- Plain bearing for a small idler gear that swings 64 degrees each way.
- Gear: bore 5 mm, 2.9 mm long, hardened steel.
- Axle: fixed, hardened and ground, journal 3.47 mm in diameter and 3.5 mm long, between an aluminium floor and a 5 mm head.
- The gear must keep clear of both floor and head.
- Radial load: 154 N held, 792 N in a rare jam. Speed up to 160 rpm.
- Greased once at assembly, indoors.
- 600 a year, one in each gripper.

Slow swinging under load on a hardened journal suits phosphor bronze. It is turned and reamed in one chucking, so bore and barrel run true to each other.

The 3.5 mm bore gives 0.03 mm of play. The barrel is 5.02 mm for a press fit in the gear; pressing closes the bore slightly, so play is checked afterwards.

A rim of 6 mm, 0.5 thick, carries the gear clear of the aluminium floor. The whole length is 3.4 mm, which leaves 0.1 mm of end play under the axle's head. The barrel ends flush with the gear, and the 5 mm head covers only bronze.

The held load gives 154 / (3.5 x 3.2) = 14 MPa, counting the bore without its lead-in. The jam gives 71 MPa, briefly.

The model, in FreeCAD:

```python
"""Pinion bush."""

import FreeCAD as App
import Part
from FreeCAD import Vector

PRESS = 0.02
BUSH_BORE = 3.5
BUSH_D = 5
BUSH_L = 3.4
BUSH_RIM_D = 6
BUSH_RIM_T = 0.5
SMALL_LEAD = 0.2


def bore(d, depth, top, lead=0):
    """A flat-bottomed hole down from height top, with a lead-in."""
    hole = Part.makeCylinder(d / 2, depth, Vector(0, 0, top - depth))
    if lead:
        hole = hole.fuse(Part.makeCone(d / 2, d / 2 + lead, lead, Vector(0, 0, top - lead)))
    return hole


def half_section(points):
    """A turned piece's outline as (radius, z)."""
    corners = [Vector(x, 0, z) for x, z in points]
    return Part.Face(Part.makePolygon(corners + corners[:1]))


r = (BUSH_D + PRESS) / 2
bush = half_section([(0, 0), (BUSH_RIM_D / 2, 0), (BUSH_RIM_D / 2, BUSH_RIM_T), (r, BUSH_RIM_T), (r, BUSH_L - SMALL_LEAD), (r - SMALL_LEAD, BUSH_L), (0, BUSH_L)]).revolve(Vector(0, 0, 0), Vector(0, 0, 1), 360)
bush = bush.cut(bore(BUSH_BORE, BUSH_L, BUSH_L, SMALL_LEAD)).removeSplitter()

result = bush
Part.show(result)
```
